The moving contact of a 12 kV vacuum interrupter is driven through a cast resin rod. We need the metal end at the rod's live, lower side. It also clamps the current joint on top of the contact's copper stem.

Heights are from the stem's end face:
- Below it, the stem has an M12 thread 22 mm deep.
- Above it come a copper clamp of 5 mm, a flexible link of 8 mm, a flat washer of 3 mm and a conical washer of 3 mm, 29 mm across. The part must press on this stack at 19 mm.
- Above that stands the resin rod, 38 mm across. Metal may reach 32 mm into it and needs at least 8 mm of resin round it. The rod's mould must close tightly on the metal.

The joint is tightened with a spanner, without loading the resin. The rod pushes with 2,000 N when closed and pulls on opening, 10,000 times. The embedded end is at 12 kV and sees 75 kV impulses. Make 6,000 a year.

Bolt, spanner grip and resin anchor are one steel piece, so tightening torque goes straight from the hexagon to the thread and not through the resin. It is turned from 24 mm hexagon bar of free-cutting steel and zinc-plated.

The M12 stud is 37 mm long: 19 mm for the stack and 18 mm in the copper, which is one and a half diameters and stops 4 mm short of the thread's end. The hexagon is 6 mm high and presses on the conical washer.

Above the hexagon is a round land, 20 mm across and 2 mm high. The mould can seal on a circle more simply than on six flats.

The anchor is a knurled cylinder, 20 mm across and 30 mm long. It has no grooves, and its end is rounded by 3 mm, because sharp edges would concentrate the field at this live end. If its side alone carried 2,000 N, the bond would see 2,000 / (π x 20 x 27) = 1.2 N/mm².

The model, in OpenSCAD:

```openscad
// Rod stud. Heights run from the resin rod's lower face, 27 mm above the stem's end face.

$fn = 96;

STEM_TAP = [12, 22];
INSERT_L = 30;
INSERT_HEX = 8;
INSERT_LAND = 2;
INSERT_D = 20;
INSERT_FLATS = 24;
INSERT_STUD_L = 37;

END_ROUND = 3;
STUD_CHAMFER = 1;

module hexagon(across_flats) {
    circle(d = across_flats / cos(30), $fn = 6);
}

// The knurled part of an insert, which the resin grips, with the land below it. Its end is rounded for the field.
module insert_body() {
    rotate_extrude()
        hull() {
            // the mould shuts on this round land
            translate([0, -INSERT_LAND])
                square([INSERT_D / 2, INSERT_LAND + INSERT_L - END_ROUND]);
            square([INSERT_D / 2 - END_ROUND, INSERT_L]);
            translate([INSERT_D / 2 - END_ROUND, INSERT_L - END_ROUND])
                circle(END_ROUND);
        }
}

module stud() {
    r = STEM_TAP[0] / 2;
    end = -INSERT_HEX - INSERT_STUD_L;
    rotate_extrude()
        polygon([
            [0, end],
            [r - STUD_CHAMFER, end],
            [r, end + STUD_CHAMFER],
            [r, 0],
            [0, 0]
        ]);
}

union() {
    insert_body();
    translate([0, 0, -INSERT_HEX])
        linear_extrude(INSERT_HEX - INSERT_LAND)
            hexagon(INSERT_FLATS);
    stud();
}
```
